- Job: the sounding body of a small outdoor bell that swings on a yoke. Datum: the swing axis, 0 mm.
- Yoke: a steel bar reaching 18 mm above and below the axis. A vertical slot through it, 52.5 × 14.5 mm with round ends, takes the bell. An M12 bolt crosses the slot on the axis.
- Clapper carrier: a flat foot, 66 × 25 mm, seated 43 mm below the axis inside the crown. Two M6 screws, 24 mm each side of centre along the bar, enter 10 mm above that seat.
- Clapper: pivots 63 mm below the axis. Its 58 mm ball, centred 197 mm below the pivot, should strike the thickest wall at about 27°.
- Mouth at least 270 mm across; mass under 22 kg.
- Load: up to 98 Nm about the axis from a snatched rope.
- Rain and frost, no upkeep.
- 60 a year.

The bell must ring, hang from a slot and carry its clapper. I cast it in phosphor bronze of the bell-metal mix, CuSn20, which can weather bare.

The mouth is 300 mm. The wall is about 22 mm thick at the sound bow, where the ball lands, and 8 mm at the waist. From there it thickens again towards the crown, so that the crown can feed it. Both faces narrow upward from the lip, so pattern and core draw from the sand.

A tang, 52 × 14 mm, rises 45 mm from an oblong boss and fills the slot with 0.5 mm to spare. At its root 98 Nm gives about 65 MPa, and a 2 mm fillet eases the corner. The cross hole is 12.5 mm.

Inside, a 74 mm seat is spot-faced for the foot. The screw holes are drilled 14 mm deep and end 8 mm below the top of the boss, so no water gets through.

The model, in CadQuery:

```python
"""Bell. Z runs up from the lip; the swing axis, the brief's datum, lies at Z = 238."""

import cadquery as cq

MOUTH = 300
LIP = [(148, 0), (MOUTH / 2, 3.5), (147.5, 7.5)]
OUTSIDE = [LIP[-1], (142, 18), (135, 27), (126, 35), (113, 48), (100.5, 70), (92.5, 90), (86, 120), (82.8, 150), (81.5, 186)]
CROWN_EDGE, CROWN_TOP = (68, 202), 210
WIRES, WIRE_R, WIRE_RISE = OUTSIDE[3:5], 2, 0.7  # moulding wires
INSIDE = [(144, 0), (128, 5.5), (116, 14), (108, 23), (101, 40), (93.5, 65), (83.5, 90), (75.5, 120), (71, 150), (69, 181)]
ROOF_EDGE, ROOF_Z = (60, 190), 193
PAD_D, PAD_Z = 74, 195  # spot-faced seat of the clapper carrier
BOSS_W, BOSS_TOP, BOSS_R, BOSS_DRAFT, BOSS_FILLET = 61, 217, 6, 5, 3
BOSS_T = 30
TANG_W, TANG_TOP, TANG_R = 52, 262, 34
TANG_T, TANG_FILLET = 14, 2
AXIS_H = 238  # swing axis and cross bolt
BOLT_HOLE = 12.5
SCREW_X, SCREW_TAP, SCREW_DRILL = 24, 12, 14  # two screws hold the clapper carrier and line it up; their holes end well under the tang
SCREW_M = 6
SCREW_PITCH = 1


def bell_solid():
    """The outside of the bell, up to the top of its boss."""
    # the crown is a spherical cap, level at the axis
    rise = CROWN_TOP - CROWN_EDGE[1]
    crown_r = (CROWN_EDGE[0] ** 2 + rise**2) / (2 * rise)
    mid_x = CROWN_EDGE[0] / 2
    mid_z = CROWN_TOP - crown_r + (crown_r**2 - mid_x**2) ** 0.5
    body = (
        cq.Workplane("XZ")
        .moveTo(0, 0)
        .lineTo(*LIP[0])
        .threePointArc(LIP[1], LIP[2])
        .spline(OUTSIDE[1:], includeCurrent=True)
        .tangentArcPoint(CROWN_EDGE, relative=False)
        .threePointArc((mid_x, mid_z), (0, CROWN_TOP))
        .close()
        .revolve(360, (0, 0, 0), (0, 1, 0))
    )

    wall = cq.Edge.makeSpline([cq.Vector(x, z, 0) for x, z in OUTSIDE])
    centres = []
    for x, z in WIRES:
        along = wall.tangentAt(wall.paramAt(cq.Vector(x, z, 0)), mode="parameter")
        depth = WIRE_R - WIRE_RISE
        centres.append((x - along.y * depth, z + along.x * depth))
    wires = (
        cq.Workplane("XZ")
        .pushPoints(centres)
        .circle(WIRE_R)
        .revolve(360, (0, 0, 0), (0, 1, 0))
    )

    boss = (
        cq.Workplane("XY", origin=(0, 0, BOSS_TOP))
        .placeSketch(cq.Sketch().rect(BOSS_W, BOSS_T).vertices().fillet(BOSS_R))
        .extrude(CROWN_EDGE[1] - BOSS_TOP, taper=-BOSS_DRAFT)
    )
    # the foot of the boss, where it meets the crown
    foot = cq.selectors.BoxSelector(
        (-BOSS_W, -BOSS_T, CROWN_EDGE[1]), (BOSS_W, BOSS_T, CROWN_TOP), boundingbox=True
    )
    return body.union(wires).union(boss).edges(foot).fillet(BOSS_FILLET)


def bell_hollow():
    """The room inside the bell, as cast."""
    return (
        cq.Workplane("XZ")
        .moveTo(0, 0)
        .lineTo(*INSIDE[0])
        .spline(INSIDE[1:], includeCurrent=True)
        .tangentArcPoint(ROOF_EDGE, relative=False)
        .lineTo(PAD_D / 2 - 1, ROOF_Z)
        .lineTo(0, ROOF_Z)
        .close()
        .revolve(360, (0, 0, 0), (0, 1, 0))
    )


tang = (
    cq.Workplane("XY", origin=(0, 0, BOSS_TOP))
    .slot2D(TANG_W, TANG_T)
    .extrude(TANG_TOP - BOSS_TOP)
    .intersect(
        cq.Workplane("XZ", origin=(0, 0, TANG_TOP - TANG_R))
        .circle(TANG_R)
        .extrude(TANG_T, both=True)
    )
)
tang_foot = cq.selectors.BoxSelector(
    (-TANG_W / 2 - 1, -TANG_T / 2 - 1, BOSS_TOP - 1),
    (TANG_W / 2 + 1, TANG_T / 2 + 1, BOSS_TOP + 1),
    boundingbox=True,
)
bolt = (
    cq.Workplane("XZ", origin=(0, 0, AXIS_H))
    .circle(BOLT_HOLE / 2)
    .extrude(TANG_T, both=True)
)
bell = (
    bell_solid()
    .cut(bell_hollow())
    .union(tang)
    .edges(tang_foot)
    .fillet(TANG_FILLET)
    .cut(bolt)
    .cut(cq.Workplane("XY").circle(PAD_D / 2).extrude(PAD_Z))
)
for diameter, depth in [(SCREW_M, SCREW_TAP), (SCREW_M - SCREW_PITCH, SCREW_DRILL)]:
    bell = bell.cut(
        cq.Workplane("XY", origin=(0, 0, PAD_Z))
        .pushPoints([(-SCREW_X, 0), (SCREW_X, 0)])
        .circle(diameter / 2)
        .extrude(depth)
    )

result = bell
```
